A cable runs along a groove in a moving metal link. This part covers the groove and grips the cable at both ends, so that the leg's motion never pulls at the plug. Datum: the link's inner face, z 0, positive into the link; x along the link; y 0 in the middle of the recess.

- Recess: 8 mm wide and 2 mm deep from x 46 to 140. It is 5.5 mm deep from x 46 to 58 and goes through the 7 mm link from x 122 to 140. Corner radius 2.2 mm.
- Groove for the cable, in the same face: 3.5 mm wide, from y 0.5 to 4, and 5.5 mm deep, from x 28 to 128.
- Cable: 3.2 mm, bend radius at least 10 mm. It lies at z 3.75, against the side wall at y 4, and must leave at z 10.45 by x 140.
- M3 set screws press from the other side at x 52 and 131.
- The cable has plugs on both ends and cannot be threaded through a hole.
- Flush with the link; 200 a year.

A cable with plugs on both ends has to be laid in from the side, so the grips are blocks with an open groove. Such a groove, curved in the depth of the part, is awkward to mill and simple to print. Sintered PA12 is also soft enough not to cut the cable's jacket.

One piece does everything: a strip 2 mm thick, a jaw 5.5 mm high at one end and a block 7 mm high at the other. It is 0.4 mm smaller than the recess in length and width, which covers the print's tolerance.

The groove is 3.5 mm high. At the tall block the cable climbs 6.7 mm in two opposite arcs of 10 mm radius, which takes 15 mm of the block's 17.6 mm. The groove itself runs out through the block's top, at z 7, by x 134; the cable finishes the second arc in the open above it. When the screws push the part across, 3.0 mm remains between the groove's floor and the link's wall. The 3.2 mm cable is squeezed by 0.2 mm: held, not crushed.

CAD program (FreeCAD, mm):

```python
"""Cable strip. It shuts the lower link's channel; a jaw at one end and a bush at the other clamp the cable.

The link's inner face, the brief's z 0, lies at z 105.5 here; x and y are the brief's.
"""

import math
import FreeCAD as App
import Part
from FreeCAD import Vector


def sin(angle):
    return math.sin(math.radians(angle))


def cos(angle):
    return math.cos(math.radians(angle))


WHEEL_CABLE, CABLE_BEND = 3.2, 10  # 2 x 0.34 mm2 and a CAN pair, for continuous flexing
CHANNEL, STRIP_WIDTH, STRIP_THICK = 3.5, 8, 2  # the cable's way, and the flush strip that shuts it
BUSH_PLAY, BUSH_CORNER = 0.4, 2.2  # a bush fills each window that the cable's plug has to pass
CABLE_SIDE, CABLE_DEPTH = (STRIP_WIDTH - WHEEL_CABLE) / 2, STRIP_THICK + CHANNEL / 2  # a set screw presses the bush, and with it the cable, against the window's wall
LOWER_IN = 105.5
LOWER_OUT = 112.5
LOWER_JAW = (46, 58)
LOWER_BUSH = (122, 140)
LOWER_BEND = 124
LOWER_STRIP = (LOWER_JAW[0], LOWER_BUSH[1])
CONNECTOR = (25, 8.3, 6.9)


def s_bend(x, low, high):
    """Start, middle and end of the cable's way from one level to another: x, z and slope."""
    slope = math.degrees(math.acos(1 - (high - low) / (2 * CABLE_BEND)))
    return [(x + k * CABLE_BEND * sin(slope), low + k * (high - low) / 2, slope * (k == 1)) for k in range(3)]


LOWER_RISE = s_bend(LOWER_BEND, LOWER_IN + CABLE_DEPTH, LOWER_OUT + CONNECTOR[2] / 2)


def bush_window(ends, height, play=0):
    length, width = ends[1] - ends[0] - play, STRIP_WIDTH - play
    block = Part.makeBox(length, width, height, Vector(ends[0] + play / 2, -width / 2, LOWER_IN))
    corners = [e for e in block.Edges if e.BoundBox.ZLength > height / 2]
    return block.makeFillet(BUSH_CORNER - play / 2, corners)


def cable_groove(start, rise):
    """The cable's way through a bush; it is open to one side, so that the finished lead is laid in."""
    foot, middle, top = rise
    slope = middle[2]
    y = CABLE_SIDE - WHEEL_CABLE / 2

    def wall(side):
        """One wall of the groove, at a distance above the cable's centre line."""
        inner, outer = CABLE_BEND - side, CABLE_BEND + side

        def first(turn):
            return Vector(foot[0] + inner * sin(turn), y, foot[1] + CABLE_BEND - inner * cos(turn))

        def second(turn):
            return Vector(top[0] - outer * sin(turn), y, top[1] - CABLE_BEND + outer * cos(turn))

        begin, bend, end = Vector(start, y, foot[1] + side), first(slope), second(0)
        edges = [
            Part.LineSegment(begin, first(0)).toShape(),
            Part.Arc(first(0), first(slope / 2), bend).toShape(),
            Part.Arc(bend, second(slope / 2), end).toShape(),
        ]
        return edges, begin, end

    lower, lower_begin, lower_end = wall(-CHANNEL / 2)
    upper, upper_begin, upper_end = wall(CHANNEL / 2)
    outline = Part.Wire(
        lower
        + [Part.LineSegment(lower_end, upper_end).toShape()]
        + upper[::-1]
        + [Part.LineSegment(upper_begin, lower_begin).toShape()]
    )
    return Part.Face(outline).extrude(Vector(0, WHEEL_CABLE, 0))


strip = bush_window(LOWER_STRIP, STRIP_THICK, BUSH_PLAY)
for ends, height in ((LOWER_JAW, STRIP_THICK + CHANNEL), (LOWER_BUSH, LOWER_OUT - LOWER_IN)):
    strip = strip.fuse(bush_window(ends, height, BUSH_PLAY)).removeSplitter()
strip = strip.cut(cable_groove(LOWER_STRIP[0], LOWER_RISE)).removeSplitter()

result = strip
Part.show(result)
```
